The operator of a greenhouse robot steers it by two steel tube handles on a closed hollow post. This is the post's left wall; 100 are needed a year.

Datum: the thumb throttle's axis. First number towards the robot's middle, second upward, in mm.

- Foot plate: top at −612.
- Front sheet's outer line: (−46, −612), (−46, −90), (−14, −42), (−47, −15).
- Hood: 50 outside radius about the datum, its front edge running down to −15.
- Back frame: outer face at +50.
- Throttle: a bush of 16 at the datum; two M4 screws 24 from it, at 45° and 225°.
- Selector switch, 22 mm size: (0, −105).
- Handle tube, 33.7 in diameter: passes through at (0, −277), sloping down and inward at 45°.
- Load: 300 N along the robot at the grip, level with the datum.
- Spray and damp; the post must be tight.

Everything that meets this wall lies in one plane, so it is a flat laser-cut plate in S235. Its outline follows the front sheet, hood and frame, which gives every seam an edge to run along. It is coated after welding.

The handle tube crosses at 45°, so its hole is long. The tube's oval is 47.7 mm high, and the plate's thickness adds 3 mm. A slot of 52 × 34 mm lets it pass and leaves a gap that the weld can close.

The foot sees the largest moment: 300 N × 0.612 m = 184 N m. If this wall took all of it, 3 mm over a depth of 96 mm would see 40 MPa.

The remaining holes are 16 mm for the bush, 4.5 mm for the throttle's screws and 22.3 mm for the selector.

The part in CadQuery (millimetres):

```python
"""Left post side."""

import math
import cadquery as cq

DECK_Z = 320
POST_X, POST_Y, POST_T = 70, (-986, -890), 3
HEAD_Y, HEAD_Z, HEAD_R = -940, 932, 50
SHOULDER_Z, THROAT, LIP_Z = 842, (-954, 890), 917
LOOP_D = 33.7
LOOP_R = 76
LOOP_START = 104
LOOP_GRIP = 58
LOOP_BEND = 135
THROTTLE_PITCH = 48
BUSH_D = 16
STOP_Z = 827
CLEAR = {3: 3.4, 4: 4.5, 5: 5.5, 6: 6.6, 8: 9, 10: 11, 14: 15}

FACE, BACK, SOLE = POST_Y[0] - HEAD_Y, POST_Y[1] - HEAD_Y, DECK_Z - HEAD_Z
NECK = [(FACE, SOLE), (FACE, SHOULDER_Z - HEAD_Z), (THROAT[0] - HEAD_Y, THROAT[1] - HEAD_Z), (POST_T - HEAD_R, LIP_Z - HEAD_Z)]
BEND = math.radians(LOOP_BEND)
LOOP_END = (LOOP_START + LOOP_GRIP + LOOP_R * math.sin(BEND), -LOOP_R + LOOP_R * math.cos(BEND))
LOOP_ENTRY = LOOP_END[1] - (POST_X - POST_T / 2 - LOOP_END[0]) * math.tan(BEND)


def post_side(screw_angle):
    side = (
        cq.Workplane("XY")
        .polyline([(-HEAD_R, 0), (-HEAD_R, NECK[3][1]), *reversed(NECK), (BACK, SOLE), (BACK, 0)])
        .threePointArc((0, HEAD_R), (-HEAD_R, 0))
        .wire()
        .extrude(POST_T)
    )
    for corner, radius in ((NECK[1], 2 * POST_T), (NECK[2], POST_T)):
        side = side.edges(cq.selectors.NearestToPointSelector((*corner, POST_T / 2))).fillet(radius)
    return (
        side.faces(">Z")
        .workplane(origin=(0, 0, 0))
        .pushPoints([(0, 0)])
        .hole(BUSH_D)
        .pushPoints([(0, STOP_Z - HEAD_Z)])
        .hole(22.3)
        .pushPoints([(0, LOOP_ENTRY)])
        .slot2D(52, LOOP_D + 0.3, 90)
        .cutThruAll()
        .polarArray(THROTTLE_PITCH / 2, screw_angle, 360, 2)
        .hole(CLEAR[4])
    )


result = post_side(45)
```
